- Seals the joint between a small petrol tank and its fuel tap.
- Above: a flat steel face 19 across on the tank, with a threaded hole M10 × 1.25 in its middle.
- Below: the flat flange of the tap's lock nut, 16.5 across. The nut runs on the tap's M10 stem and is tightened until 1.2 mm is left between the faces.
- The stem passes through the seal. The seal must stay on it while the tap is screwed in from below.
- Pressure: only the head of petrol in the tank, about 1 kPa.
- Always wet with petrol, −15 to 40 °C outdoors, with engine vibration.
- 30,000 a year.

At 1 kPa a flat washer is enough; a moulded ring would need a groove that neither face has. Nitrile rubber stands petrol.

It is cut from 1.5 sheet. Tightened to 1.2, it is squeezed by 0.3, a fifth of its thickness, which keeps it pressed on both faces as it ages and the engine shakes. Petrol has a third way out, along the stem's thread and down through the nut. Only the rubber that the squeeze pushes into that thread shuts it, so check the first taps for weeping under the nut with a full tank.

The outside is 16, so the nut's 16.5 flange covers it fully until it is tightened. Rubber keeps its volume, so at 1.2 the washer spreads to about 17 and its rim bulges a little past the flange. At 1 kPa that does no harm, as the whole flange still presses on rubber. The bore is 9.75, a little under the 10 mm stem. That light grip holds the washer in place while the tap is turned in overhead.

All edges are plain and square to the sheet, so a steel-rule die cuts the whole shape in one stroke.

The model, in FreeCAD:

```python
"""Tap seal."""

import FreeCAD as App
import Part
from FreeCAD import Vector

STRETCH = 0.025  # share by which the bore is smaller than the stem
TAP_SEAL = 1.5

d = 16
bore = 10 * (1 - STRETCH)
h = TAP_SEAL

result = Part.makeCylinder(d / 2, h).cut(Part.makeCylinder(bore / 2, h))
Part.show(result)
```
